- Holds one long edge of an acrylic window inside a hinged hood; two are needed, above and below.
- Datum: middle of the window; x along it, y up.
- Opening in the hood: 1290 x 60 mm. The pane is 1310 x 80 x 3 mm, bedded in soft silicone.
- A welded bar 3.42 mm thick fences the pane. It runs from y 41.5 to 53.5 and out to x ±668.5. Its ends, from x ±656.5 outward, turn down to y 29.5 and leave the pane 1.5 mm at each end. It has M3 threads at y 47.5, x 0, ±310 and ±620, for M3 x 5 screws.
- The pane must be free to grow with heat, and the strip must not show through the opening.
- Load: the pane's 0.4 kg, and a hood that is dropped shut.
- 300 a year.

The pane already has a fence around it, so it only needs something to keep it from falling inward. A flat strip of 1.9 mm DC01 does that. It is laser-cut with its five holes and powder-coated.

It is 22 mm wide, from the bar's outer edge to y 31.5. That laps the pane by 8.5 mm and stops 1.5 mm short of the opening, so it can't be seen from in front. It is 1337 mm long, the same as the bar.

The strip rests on the bar, not on the acrylic. The bar is 0.42 mm thicker than the pane, and silicone fills that gap, so tightening the screws doesn't pinch the pane and it can grow.

At 1.9 mm, an M3 x 5 screw has 3.1 mm left for the bar's 3.42 mm thread. The corners are rounded 2 mm for the hands that clean the window.

The part in CadQuery (millimetres):

```python
"""Window strip."""

import cadquery as cq

SKIN = 1.9
CLEAR = {3: 3.4, 4: 4.5, 5: 5.5, 6: 6.6, 8: 9, 12: 12.5}  # ISO 273 medium, but for the closer 12
WINDOW = (1290, 60)
PANE_LAP = 10
PANE_PLAY = 1.5
PANE_BAR = 12
PANE_BAY = [w / 2 + PANE_LAP + PANE_PLAY for w in WINDOW]
PANE_SCREWS = [(x, PANE_BAY[1] + PANE_BAR / 2) for x in (-620, -310, 0, 310, 620)]

x, y = PANE_BAY
strip = (
    cq.Workplane("XY")
    .center(0, y + (PANE_BAR - PANE_LAP) / 2)
    .rect(2 * (x + PANE_BAR), PANE_LAP + PANE_BAR)
    .extrude(SKIN)
    .edges("|Z")
    .fillet(2)
    .faces(">Z")
    .workplane(origin=(0, 0, 0))
    .pushPoints(PANE_SCREWS)
    .hole(CLEAR[3])
)

result = strip
```
